This is the side rail of a small hand-pushed tracked chassis; it rides on two turning steel shafts and carries the builder's deck. The shafts are 2 mm in diameter, parallel and 135 mm apart, run dry, and may slope 1.3° to the rail's cross direction. Measured from the front shaft's centre, the rail needs shaft positions every 5 mm along its length and, directly above them, fixings for 2 mm self-tapping or M2 screws, with room for M2 nuts between the shafts. It may reach 28 mm beyond either shaft, 8 mm below the shaft centres, and 8 mm outward from its own middle plane, where the wheel hubs begin. It takes 25 N pressed down midway between the shafts. It is used indoors, on either side of the chassis, and 40,000 are needed a year.

Two rows of holes at close pitch in 40,000 rails a year point to injection moulding, in ABS. I make a 10 × 10 × 150 mm channel with closed ends, open below so that a core can form the hollow, with 2 mm walls and 0.5° of draft. Side slides form the 29 cross holes.

Those holes are 2.25 mm. The shaft's slope uses 9.4 × tan 1.3° = 0.21 mm between the holes' outer lead-ins, so 0.25 mm of clearance is enough. The 29 top holes are 1.7 mm, and a 2 mm screw forms its own thread in the 2 mm roof.

Seven ribs, 1 mm thick and 5 mm deep, tie the side walls. They stand midway between holes, which leaves 2 mm from a hole's centre to the rib: half the width of an M2 nut.

The press gives 25 × 135/4 = 844 N·mm, about 11 MPa at a holed section, against a yield near 40 MPa.

CAD program (CadQuery, mm):

```python
"""Beam. Along y from its mid-length, with the cross holes at z = 0: the front shaft is in the second, at y = -65, the rear one in the last, at y = 70."""

import cadquery as cq

GRID = 5
LEAD_IN = 0.3  # on the shaft ends and at the mouths of their holes
DRAFT = 0.5  # degrees, on the moulded walls
BEAM_L = 150
BEAM_W = 10
BEAM_H = 10
BEAM_WALL = 2
BEAM_EDGE_R = 0.4
HOLE_COUNT = 29
TOP_HOLE_D = 1.7  # pilot hole for a 2 mm self-tapping or M2 screw, which forms its own thread
TOP_MOUTH_D = 2
CROSS_HOLE_D = 2.25  # running fit on the 2 mm kit shaft, with room for its bow under the tracks' pull
RIB_COUNT = 7
RIB_PITCH = 4 * GRID
RIB_SHIFT = -GRID / 2  # the ribs stand between the holes
RIB_T = 1  # at the root, which leaves room for an ISO 4032 M2 nut under the next hole
RIB_H = 5
RIB_ROOT_R = 0.2
POCKET_R = 0.5
MARK_D = 1.2
MARK_DEPTH = 0.1
MARK_X = 2.6
MARK_SPAN = 100


def beam_pockets():
    """The beam's hollow, less its cross ribs."""
    pockets = (
        cq.Workplane("XY", origin=(0, 0, -BEAM_H / 2))
        .rect(BEAM_W - 2 * BEAM_WALL, BEAM_L - 2 * BEAM_WALL)
        .extrude(BEAM_H - BEAM_WALL, taper=DRAFT)
        .edges("not <Z")
        .fillet(POCKET_R)
    )
    ribs = (
        cq.Workplane("XY", origin=(0, RIB_SHIFT, BEAM_H / 2 - BEAM_WALL))
        .rarray(GRID, RIB_PITCH, 1, RIB_COUNT)
        .rect(BEAM_W, RIB_T)
        .extrude(-RIB_H, taper=DRAFT)
    )
    # The roof's outermost edges are the hollow's ends, the others are rib roots
    return (
        pockets.cut(ribs)
        .faces(">Z")
        .edges("|X")
        .edges("not (<Y or >Y)")
        .fillet(RIB_ROOT_R)
    )


beam = (
    cq.Workplane("XY", origin=(0, 0, -BEAM_H / 2))
    .rect(BEAM_W, BEAM_L)
    .extrude(BEAM_H, taper=DRAFT)
    .edges("not <Z")
    .fillet(BEAM_EDGE_R)
)

# Cored out from below
beam = beam.cut(beam_pockets())

# Top holes for the builder's screws, and two small moulding marks
top = cq.Workplane("XY", origin=(0, 0, BEAM_H / 2))
beam = (
    beam.copyWorkplane(top)
    .rarray(GRID, GRID, 1, HOLE_COUNT)
    .cskHole(TOP_HOLE_D, TOP_MOUTH_D, 90, BEAM_H / 2)
)
beam = (
    beam.copyWorkplane(top)
    .pushPoints([(MARK_X, -MARK_SPAN / 2), (MARK_X, MARK_SPAN / 2)])
    .hole(MARK_D, MARK_DEPTH)
)

# Cross holes: any of them is a plain bearing for an axle
for side in (-1, 1):
    wall = cq.Plane(origin=(side * BEAM_W / 2, 0, 0), xDir=(0, 1, 0), normal=(side, 0, 0))
    beam = (
        beam.copyWorkplane(cq.Workplane(wall))
        .rarray(GRID, GRID, HOLE_COUNT, 1)
        .cskHole(CROSS_HOLE_D, CROSS_HOLE_D + 2 * LEAD_IN, 90, BEAM_W / 2)
    )

result = beam
```
